Two removable hatches meet on the drone's back, and nothing yet lies under the joint. Please design what they sit on.

The joint runs across the fuselage; distances are from it and from the centre line. The skin is 1.5 mm thick and curves down to both sides from a crown 690 mm above ground. You'll have its surface. Ahead is the battery hatch, held by M4 screws 10 ahead and 60 to each side. Behind is the avionics hatch, 128 wide, with M4 screws 10 behind and 40 to each side. Fixed shoulder panels lie outboard of that one, and your piece must keep them from spreading. Battery packs are lifted out from 20 ahead of the joint. A structural plate lies at 570 mm height.

Suction in flight pulls the battery hatch's edge up with about 75 N. The battery hatch comes off at every battery change, the other one for service. We need 30 a year.

It must follow the skin's curve closely and carry four threads, so I print it in PA12 powder.

The base is a 2 mm strip, 32 mm wide, bonded inside the fixed shoulder panels. It gives each hatch a ledge of about 16 mm. It therefore ends 16 mm ahead of the joint, and the packs lift past it with 4 mm to spare. At the sides it stops 12 mm above the plate.

A flat strip would bend where it bridges the 128 mm opening. A web 6 mm wide and 16 deep runs under the joint from side to side and ties the panels together.

Plastic threads would wear out with every battery change, so each screw gets an M4 metal insert 6 mm long in an 11 mm boss, set square to the skin there. At 75 N over two screws, each insert sees under 40 N.

The model, in CadQuery:

```python
"""Hatch lip. x to the right from the centre line, y forward, z up from the ground; the joint lies at y = 160."""

import math
import cadquery as cq

Y = cq.Vector(0, 1, 0)
Z = cq.Vector(0, 0, 1)
SIDES = (1, -1)  # right, left
BOND = 0.1  # glue line
SKIN = 1.5
HULL = [  # y, half width, belly, back, fullness above and below, height of the widest line
    (-690, 72, 712, 750, (4, 3), 732), (-630, 90, 686, 756, (5, 3.5), 726), (-550, 100, 655, 760, (5, 3.5), 716),
    (-460, 105, 618, 760, (5, 3.2), 697), (-380, 112, 560, 755, (4.2, 2.9), 663), (-300, 124, 492, 732, (3, 2.6), 615),
    (-230, 136, 428, 709, (2.8, 2.5), 565), (-160, 150, 366, 696, (2.7, 2.4), 522), (-100, 162, 328, 692, (2.6, 2.4), 495),
    (-40, 172, 303, 692, (2.6, 2.6), 475), (40, 182, 290, 692, (2.6, 2.8), 462), (160, 190, 279, 690, (2.5, 2.9), 450),
    (300, 194, 268, 677, (2.4, 2.9), 435), (450, 185, 256, 648, (2.3, 2.8), 425), (600, 162, 251, 611, (2.2, 2.6), 415),
    (680, 142, 256, 588, (2.2, 2.4), 410), (770, 112, 280, 546, (2.1, 2.2), 405), (900, 88, 303, 510, (2, 2), 403)]
HULL_ENDS = dict(start=(12, "flat"), end=(80, "dome"))
SILL = 570
HATCH_Y = 160
LIP_W = 32
LIP_T = 2
HOOP = (6, 14)  # width, depth
INSERT = (5, 6)  # diameter, length
HATCH_SCREWS = [(60 * k, HATCH_Y + 10) for k in SIDES]
AVIONICS_SCREWS = [(40 * k, HATCH_Y - 10) for k in SIDES]

FAR = 2000


def hull_section(y, half, z0, z1, powers, mid):
    """The outline across the fuselage: two half superellipses that meet at the widest line."""
    edges = []
    for high, power in zip((z1 - mid, z0 - mid), powers):
        turns = [k * math.pi / 400 for k in range(401)]
        fine = [cq.Vector(half * math.copysign(abs(math.cos(t)) ** (2 / power), math.cos(t)), y,
                          mid + high * (abs(math.sin(t)) ** (2 / power) if 0 < k < 400 else 0)) for k, t in enumerate(turns)]
        run = [0]
        for a, b in zip(fine, fine[1:]):
            run.append(run[-1] + (b - a).Length)
        points = [fine[0]]
        for k in range(1, 12):
            s = run[-1] * k / 12
            i = max(j for j, r in enumerate(run) if r <= s)
            points.append(fine[i] + (fine[i + 1] - fine[i]) * ((s - run[i]) / (run[i + 1] - run[i])))
        points.append(fine[-1])
        edges.append(cq.Edge.makeSpline(points, tangents=[Z * math.copysign(run[-1] / 12, way * high) for way in (1, -1)],
                                        parameters=list(range(13)), scale=False))
    return cq.Wire.assembleEdges(edges)


def rounded_end(row, depth, how):
    """Rows that close an end over depth, as a "dome" or "flat" with a round edge."""
    y, half, z0, z1, above, below, mid = row
    rows = []
    for f in (0.12, 0.2, 0.3, 0.4, 0.5, 0.6, 0.7, 0.8, 0.87, 0.93, 0.97, 0.99, 1):
        size, edge = (f, 0) if how == "dome" else (1, abs(depth) * (1 - f))
        rows.append((y + depth * (1 - math.sqrt(1 - f * f)), half * size - edge, mid + (z0 - mid) * size + edge, mid + (z1 - mid) * size - edge,
                     above, below, mid))
    return rows


def evenly(rows, count=44):
    """Rows at even steps, on curves that pass through the given ones without overshoot."""
    steps = [math.hypot(b[0] - a[0], max(abs(v - u) for u, v in zip(a[1:4], b[1:4]))) for a, b in zip(rows, rows[1:])]
    rates = [[(v - u) / h for u, v in zip(a, b)] for a, b, h in zip(rows, rows[1:], steps)]
    slopes = [rates[0], *([2 * p * q / (p + q) if p * q > 0 else 0 for p, q in zip(a, b)] for a, b in zip(rates, rates[1:])), rates[-1]]
    out = []
    for i in range(count):
        s, k = i * sum(steps) / (count - 1), 0
        while k < len(steps) - 1 and s > steps[k]:
            s, k = s - steps[k], k + 1
        t, h = s / steps[k], steps[k]
        out.append([(1 + 2 * t) * (1 - t) ** 2 * a + t * (1 - t) ** 2 * h * p + t * t * (3 - 2 * t) * b + t * t * (t - 1) * h * q
                    for a, b, p, q in zip(rows[k], rows[k + 1], slopes[k], slopes[k + 1])])
    return out


def hull(wall=0):
    """The fuselage as one solid, or the room that lies wall inside it."""
    rows = [(y, half, z0, z1, *powers, mid) for y, half, z0, z1, powers, mid in HULL]
    rows = evenly(rounded_end(rows[0], *HULL_ENDS["start"]) + rows[1:-1] + rounded_end(rows[-1], -HULL_ENDS["end"][0], HULL_ENDS["end"][1])[::-1])
    sections = []
    for k, (y, half, z0, z1, above, below, mid) in enumerate(rows):
        a, b = rows[max(k - 1, 0)], rows[min(k + 1, len(rows) - 1)]
        side, belly, back = (wall * min(math.hypot(1, (b[i] - a[i]) / (b[0] - a[0])), 2) for i in (1, 2, 3))
        end = {0: 1, len(rows) - 2: -0.6, len(rows) - 1: -1}.get(k, 0) * wall
        sections.append(hull_section(y + end, half - side, z0 + belly, z1 - back, (above, below), mid))
    return cq.Solid.makeLoft(sections)


def lining(thick, wall=SKIN):
    """A layer bonded to the inside of the skin."""
    return hull(wall + BOND).cut(hull(wall + BOND + thick))


def surface(body, start, way):
    """Where a line from inside meets the body, and the outward normal there."""
    inside = cq.Edge.makeLine(start, start + way * FAR).intersect(body)
    hit = max(inside.Vertices(), key=lambda v: (v.Center() - start).Length)
    face = min(body.Faces(), key=lambda f: f.distance(hit))
    return hit.Center(), face.normalAt(hit.Center())


outside, room = hull(), hull(SKIN)


def screw_seat(x, y):
    """A cover screw's place on the back (z outward), and the depth of the skin there."""
    point, normal = surface(outside, cq.Vector(x, y, SILL - 10), Z)
    depth = (surface(room, point - normal * 10, normal)[0] - point).Length
    return cq.Plane(origin=point, xDir=Y.cross(normal), normal=normal), depth


seam = HATCH_Y
seats = [screw_seat(*p) for p in HATCH_SCREWS + AVIONICS_SCREWS]
foot = SILL + 12
thick = LIP_T


def band(width):
    """The space over the foot, width wide along the fuselage."""
    return cq.Workplane("XY", origin=(0, seam, foot)).box(2 * FAR, width, FAR, centered=(True, True, False))


lip = cq.Workplane(obj=lining(thick)).intersect(band(LIP_W))

# a web that ties the shoulder panels together
web = cq.Workplane(obj=lining(LIP_T + HOOP[1])).intersect(band(HOOP[0]))
lip = lip.union(web)

# insert bosses
for place, depth in seats:
    lip = lip.union(cq.Workplane(place).workplane(offset=-depth - 9).circle(11 / 2).extrude(8))

# insert holes
for place, depth in seats:
    lip = lip.cut(cq.Workplane(place).workplane(offset=-20).circle(INSERT[0] / 2).extrude(22))

result = lip
```
